The brush roller of a robot vacuum needs a suction chamber that rides up and down with the floor. Datum: floor point between the drive wheels, x left, y rearward, z up, mm.

- Roller: 36.6 across, x -81 to 84, axis y = -18, z = 18.3. It must come out downward.
- Its right end runs in a 14 mm cap, x -92 to -84. A hexagon on its left end plugs 4.8 mm into the gearbox.
- Gearbox on the plane x = 89.7: 24.4 spigot, 3 deep; 2.9 screws at (y, z) = (-41.5, 18.1), (5.6, 18.1).
- Bellows to the bin: 45° plane y + z = 31.4, x -15 to 45.
- Pivot bearings at x = ±77, y = -85, z = 17.6: slots 5.2 wide in rib pairs, 5.6 apart inside, 10.4 overall.
- Swing: 2° down, until the arms land on ribs of the bottom cover at y = -54 to -52, top z = 14.65; 5° up to a bridge at z = 48.4.
- A guard closes it at z = 14.6, with front hooks at y = -44 and two rear latches that hook outward at x = -34 and 42.

Suction reaches 7 kPa. Make 300,000 yearly.

The chamber has to hold suction, carry both roller ends and float. ABS is stiff enough with 2 mm walls, and one injection moulding keeps the two bearing seats in line.

The roof is an arch of 20 mm inner radius, 1.7 mm clear of the roller. Both end seats are notches open downward. The roller's right end tips out that way, and its left end is then drawn out of the gearbox. The mould's core leaves downward too. Only the gearbox's two screw holes need a slide. The front screw block runs on into the left arm, to x = 78. If it were 10 mm long like the rear one, it would end at x = 79.7, only 0.7 mm from the arm, and the mould would need a steel blade that thin and 7 mm high between them, which would soon break.

A 45° face behind the arch carries the bellows round an opening 60 mm wide and 17 mm along the slope. An inner wall at the cap end separates the bearing from the suction chamber.

Two arms, 4 mm wide, run forward to 5 mm cross pins that rest in the bearing slots. A small rib on the roof meets the bridge at 5° of lift. A front ledge takes the guard's hooks, and two rear lugs take its latches.

The model, in CadQuery:

```python
"""Roller housing."""

import math
import cadquery as cq

WALL = 2.0
DRAFT = 0.6
PILOT = 2.3
SIDES = (1, -1)  # left, right
ROLLER_Y = -18
ROLLER_Z = 18.3
TROUGH_Z, TROUGH_X, TROUGH_R, TROUGH_REAR = 14.6, (-104, 89.7), 22, 9
FLOAT_X = 77
FLOAT_Y = -85
FLOAT_Z = 17.6
FLOAT_D = 5
FLOAT_LIFT = 5
FLOAT_ARM_Z = 15.8
GUARD_Y = (-46, 12.5)
LATCH_MIDDLE = 4
LATCH_X = 31
LATCH_WIDTH = 11
ROLLER_SCREWS = [(-41.5, 18.1), (5.6, 18.1)]  # y, z
SUCTION_X, SUCTION_Y, SUCTION_SLOPE = (-15, 45), (-6, 6), 31.4  # y + z on the 45 degree face
BAY_ROOF = 48.8


def plate(x0, x1, y0, y1, z0, z1, draft=0):
    """Extrudes a rectangle from z0, where it has its size, to z1, narrowing by the draft."""
    middle = ((x0 + x1) / 2, (y0 + y1) / 2, z0)
    return cq.Workplane("XY", origin=middle).rect(x1 - x0, y1 - y0).extrude(z1 - z0, taper=draft)


def across(x0):
    """A workplane at x0 for a section, drawn in y and z, that is extruded along x."""
    return cq.Workplane("YZ", origin=(x0, 0, 0))


BRIDGE_Z = BAY_ROOF - 0.4


def notch(at, d, x0, x1):
    """A seat that is open downward."""
    y, z = at
    return (
        across(x0)
        .moveTo(y - d / 2, z)
        .lineTo(y - d / 2 - 0.4, 10)
        .lineTo(y + d / 2 + 0.4, 10)
        .lineTo(y + d / 2, z)
        .threePointArc((y, z + d / 2), (y - d / 2, z))
        .close()
        .extrude(x1 - x0)
    )


ROLLER = (ROLLER_Y, ROLLER_Z)
IDLE_WALL, CAP_D, LEDGE = -84.5, 14, TROUGH_Z + WALL
KNOB_X, POST_Y = LATCH_X + LATCH_WIDTH / 2, (11.2, 13.6)  # a latch's outer face, and its hooked post


def trough(x0, x1, inset=0):
    r, slope = TROUGH_R - inset, SUCTION_SLOPE - inset * math.sqrt(2)
    rear, top = TROUGH_REAR - inset, ROLLER_Z + r
    diagonal = r * math.sqrt(0.5)
    return (
        across(x0)
        .moveTo(ROLLER_Y - r - 0.1, TROUGH_Z)
        .lineTo(rear, TROUGH_Z)
        .lineTo(rear - 0.1, slope - rear + 0.1)
        .lineTo(slope - top, top)
        .lineTo(ROLLER_Y, top)
        .threePointArc((ROLLER_Y - diagonal, ROLLER_Z + diagonal), (ROLLER_Y - r, ROLLER_Z))
        .close()
        .extrude(x1 - x0)
    )


x0, x1 = TROUGH_X
housing = trough(x0, x1)
for (y, _), start in zip(ROLLER_SCREWS, (FLOAT_X + 1, x1 - 10)):  # blocks for the gear case's screws; the front one runs on into the left arm
    housing = housing.union(plate(start, x1, y - 3.3, y + 3.3, TROUGH_Z, TROUGH_Z + 7))
housing = housing.intersect(plate(x0, x1, -60, 30, TROUGH_Z, 45, DRAFT))

for a, b in ((x0 + WALL, IDLE_WALL - WALL), (IDLE_WALL, x1 - WALL)):
    room = trough(x0, x1, WALL).intersect(plate(a, b, -60, 30, TROUGH_Z, 45, DRAFT))
    room = room.cut(plate(x1 - 10, x1, ROLLER_SCREWS[1][0] - 3.3, 30, 0, 50))
    housing = housing.cut(room)

# for the guard's hooks and latches
housing = housing.union(plate(-70, 70, GUARD_Y[0] + 1.8, ROLLER_Y - TROUGH_R + 1, TROUGH_Z, LEDGE))
for s in SIDES:
    near, far = sorted((LATCH_MIDDLE + s * (KNOB_X + 0.3), LATCH_MIDDLE + s * (KNOB_X + 8)))
    lug = plate(near, far, TROUGH_REAR - 1, POST_Y[1], TROUGH_Z, LEDGE).edges("|Z").fillet(0.5)
    housing = housing.union(lug)

section = [
    (-39, TROUGH_Z),
    (-39, TROUGH_Z + 9),
    (-47, FLOAT_ARM_Z + 5.6),
    (-70, FLOAT_ARM_Z + 5.6),
    (-80, TROUGH_Z + 5.6),
    (FLOAT_Y - 3, TROUGH_Z + 5.6),
    (FLOAT_Y - 3, TROUGH_Z),
    (-80, TROUGH_Z),
    (-70, FLOAT_ARM_Z),
    (-43, FLOAT_ARM_Z),
    (-41, TROUGH_Z),
]
for s in SIDES:  # arms on which it floats
    arm = across(s * FLOAT_X - 3).polyline(section).close().extrude(6)
    arm = arm.intersect(plate(s * FLOAT_X - 2, s * FLOAT_X + 2, FLOAT_Y - 3, -30, TROUGH_Z, 30, DRAFT))
    pin = across(s * FLOAT_X - 5.2).moveTo(FLOAT_Y, FLOAT_Z).circle(FLOAT_D / 2).extrude(10.4)
    housing = housing.union(arm).union(pin)

reach, lift = ROLLER_Y + 1.5 - FLOAT_Y, math.radians(FLOAT_LIFT)  # a rib meets the chassis' bridge at the top of the float
rib_top = FLOAT_Z + (BRIDGE_Z - FLOAT_Z - reach * math.sin(lift)) / math.cos(lift)
housing = housing.union(plate(-46, -34, ROLLER_Y - 0.3, ROLLER_Y + 1.5, ROLLER_Z + TROUGH_R - 1, rib_top))

housing = housing.cut(plate(*SUCTION_X, *SUCTION_Y, TROUGH_Z + 3, 50).edges("|Z").fillet(2))
housing = housing.cut(notch(ROLLER, CAP_D + 0.2, IDLE_WALL - 3, IDLE_WALL + 1))
housing = housing.cut(notch(ROLLER, 24.8, x1 - 3, x1 + 1))
housing = housing.cut(across(x1 - 8.8).pushPoints(ROLLER_SCREWS).circle(PILOT / 2).extrude(9.8))

result = housing
```
